When a sewer crawler is lowered or winched out, its 8 mm tether hangs in a clamp, and this piece holds the wedge that grips the tether's aramid braid against up to 2,200 N. Measured down from the clamp's mouth, the body has an M18 × 1.5 thread 15 mm deep, then a 16.5 mm bore to 34 mm, and a locking set screw at 17 mm; the wedge reaches from 31 to 7 mm, narrows upward by 1 in 8 on diameter, and with its 0.3 mm of braid measures 14 mm at 30 mm down. The tether leaves upward through a soft flanged bush, 10 mm across and 4 mm deep under its flange; the nut is tightened with a spanner, lives in sewage, and is needed 60 times a year.

The pull must tighten the grip, so the bore is a cone of the wedge's own taper, narrowing toward the load. With a friction of 0.15, 2,200 N spreads the cone with 2,200 / tan(3.6° + 8.5°) = 10.3 kN, or 11 MPa over 23 mm of contact. At the foot the wall is 1.05 mm, and 11 × 7 / 1.05 gives about 75 MPa, against 210 for stainless 304.

The wedge has 6 mm of free travel before the ledge at the cone's top. If the braid thinned away to nothing, the wedge would seat in the bare cone after 0.3 × 16 = 4.8 mm, so it never butts.

The nut is turned from bar. A plain 16.1 mm nose gives the set screw a seat below the thread. The 20 mm collar stops on the clamp's mouth, has flats 17 mm apart, and holds the bush in a 10 mm bore.

The model, in build123d:

```python
"""Clamp nut."""

from functools import cache
from build123d import *

CLAMP_LENGTH = 52
BOTTOM = (Align.CENTER, Align.CENTER, Align.MIN)


def outline(points, plane=Plane.XY):
    """A polygon; a third number at a corner is its radius, or, if negative, its chamfer."""
    with BuildSketch(plane) as sketch:
        Polygon(*[p[:2] for p in points], align=None)
        for x, y, size in (p for p in points if len(p) > 2):
            corner = sketch.vertices().sort_by_distance((x, y, 0))[0]
            fillet(corner, size) if size > 0 else chamfer(corner, -size)
    return sketch.sketch


def turned(profile, axis="Z"):
    """Revolves a half section of (radius, height) corners."""
    plane = {"Z": Plane.XZ, "Y": Plane.XY}[axis]
    revolve(outline(profile, plane), getattr(Axis, axis))


CLAMP_ROOM_D = 16.5
CLAMP_THREAD = (18, 15, 1.5)
CONE_D = 14
CONE_FOOT = 22
CONE_TAPER = 8


def cone_r(z):
    return (CONE_D - (z - CONE_FOOT) / CONE_TAPER) / 2


NUT_NOSE_D, NUT_THREAD_Z, NUT_COLLAR_D, NUT_END, NUT_FLATS, NUT_BORE = CLAMP_ROOM_D - 0.4, (39, CLAMP_LENGTH - 3), 20, CLAMP_LENGTH + 4, 17, 10
NUT_PROFILE = [(cone_r(CONE_FOOT), CONE_FOOT), (NUT_NOSE_D / 2, CONE_FOOT, -0.3), (NUT_NOSE_D / 2, NUT_THREAD_Z[0] - 1), *[(CLAMP_THREAD[0] / 2, z) for z in NUT_THREAD_Z], (7.9, NUT_THREAD_Z[1]), (7.9, CLAMP_LENGTH),
               (NUT_COLLAR_D / 2, CLAMP_LENGTH), (NUT_COLLAR_D / 2, NUT_END, -1), (NUT_BORE / 2, NUT_END, -0.5), (NUT_BORE / 2, CLAMP_LENGTH - 1), (cone_r(CLAMP_LENGTH - 1), CLAMP_LENGTH - 1)]


@cache
def make_clamp_nut():
    """Holds the wedge's cone; z points up from the clamp's lower end, and the clamp's mouth is at z = 52."""
    with BuildPart() as nut:
        turned(NUT_PROFILE)
        with Locations([(s * (NUT_FLATS + 4) / 2, 0, CLAMP_LENGTH) for s in (1, -1)]):
            Box(4, NUT_COLLAR_D, NUT_END - CLAMP_LENGTH, align=BOTTOM, mode=Mode.SUBTRACT)
    return nut.part


result = make_clamp_nut()
```
